As a drone's 10 litre spray tank empties at 2.34 L/min, air must get in, yet liquid must not slop out when the craft tilts. This part does both. It is welded into an 18 mm hole in the tank's flat top, which is 3 mm HDPE; the top face is the datum. The flat strip there is almost 58 mm wide, and the drone's frame lies 28 mm above. Its working parts are a hollow 10 mm polypropylene ball, which floats, and a 2 x 16 mm steel pin for the ball to rest on. Pressure stays within 0.02 bar. The liquid is farm chemical in water. One goes into each drone, 200 a year.

HDPE is chosen because it welds to the tank, and a round part can be spin-welded. So it is turned, with a 17.8 mm spigot for the hole and a 24 x 2 mm flange that lands on the top.

Inside, a 13 mm chamber leaves 1.5 mm round the ball for air. The pin crosses it 1.5 mm below the tank's top face. There the tank's own wall surrounds the spigot, so the pin cannot work out.

Rising liquid lifts the ball 6.6 mm into a 118° cone, the angle of a common drill point. It seals on a circle of about 5 mm, outside the 4 mm vent bore. That bore passes 2.34 L/min at about 3 m/s, which costs only about 10 pascals. The stub ends 20 mm up, 8 mm under the frame.

CAD program (CadQuery, mm):

```python
"""Tank breather. Spin-welded into the top. Air passes both ways round a float, which rises into the cone and shuts the vent when liquid reaches it."""

import math
import cadquery as cq

LEAD_IN = 0.5


def tan(degrees):
    return math.tan(math.radians(degrees))


BREATHER_HOLE = 18
BREATHER_H = 20
BREATHER_BORE = 4
BREATHER_FLANGE = (24, 2)
BREATHER_SPIGOT = 5
FLOAT_CHAMBER = 13
FLOAT_ROOF = 13
FLOAT_SEAT = 118
FLOAT_PIN = (2, 16)
FLOAT_PIN_Z = -1.5

spigot, (flange, flange_t) = BREATHER_HOLE - 0.2, BREATHER_FLANGE
throat = FLOAT_ROOF + (FLOAT_CHAMBER - BREATHER_BORE) / 2 / tan(FLOAT_SEAT / 2)

breather = (
    cq.Workplane("XZ")
    .polyline([
        (FLOAT_CHAMBER / 2, -BREATHER_SPIGOT),
        (spigot / 2 - LEAD_IN, -BREATHER_SPIGOT),
        (spigot / 2, -BREATHER_SPIGOT + LEAD_IN),
        (spigot / 2, 0),
        (flange / 2, 0),
        (flange / 2, flange_t - 0.5),
        (flange / 2 - 0.5, flange_t),
        (BREATHER_HOLE / 2, flange_t),
        (BREATHER_HOLE / 2, BREATHER_H - 0.5),
        (BREATHER_HOLE / 2 - 0.5, BREATHER_H),
        (BREATHER_BORE / 2, BREATHER_H),
        (BREATHER_BORE / 2, throat),
        (FLOAT_CHAMBER / 2, FLOAT_ROOF),
    ])
    .close()
    .revolve(360, (0, 0, 0), (0, 1, 0))
)
pin_hole = (
    cq.Workplane("XZ")
    .center(0, FLOAT_PIN_Z)
    .circle(FLOAT_PIN[0] / 2)
    .extrude(flange, both=True)
)

result = breather.cut(pin_hole)
```
